A pinion with a 35 mm bore sits on a servo motor's shaft and reaches 40 mm past the shaft's end, so something must span its open bore and let one central M12 screw, tightened to about 55 kN, draw it home. The pinion's end face is flat out to the tooth roots at 58.75 mm diameter, and the greased gear room leaves 30 mm beyond that face for this piece and the head of the screw. We build 200 a year.

The piece works as a small round plate: the screw head pushes in the middle, and the pinion carries it at the edge of a 35 mm hole. Thickness is what counts.

In S355, 10 mm thick and 48 mm across with a 13.5 mm hole, it yields through at about 100 kN (2π × 355 × 10²/4 × 17.25 mm of section, over a 9.6 mm lever). That is 1.8 times the screw's pull. At 8 mm it would be only 64 kN.

The 48 mm outside gives a bearing ring 6.5 mm wide, pressed with 65 MPa, and stays inside the tooth roots. With a 12 mm screw head the stack is 22 mm high, so 8 mm of the room stay free. A plain disc like this is cut by laser, tumbled and blackened.

The part in build123d (millimetres):

```python
"""Pinion 1 washer."""

from typing import NamedTuple
from build123d import *

CUT = Mode.SUBTRACT
CLEARANCE = {3: 3.4, 4: 4.5, 5: 5.5, 6: 6.6, 8: 9, 10: 11, 12: 13.5, 16: 17.5}  # ISO 273


class Motor(NamedTuple):
    """A servo motor. bolts: circle, thread; shaft: diameter, length, thread in its end."""
    frame: float
    length: float
    flange: float
    pilot: float
    bolts: tuple
    shaft: tuple
    cap: float
    plug_d: float


M1 = Motor(176, 254, 18, 114.3, (200, 12), (35, 79, 12), 28, 25)
PINION_1 = (56, 119, (48, 10))
size = PINION_1[2]
m = M1.shaft[2]

with BuildPart() as washer:
    with BuildSketch():
        Circle(size[0] / 2)
        Circle(CLEARANCE[m] / 2, mode=CUT)
    extrude(amount=size[1])

result = washer.part
```
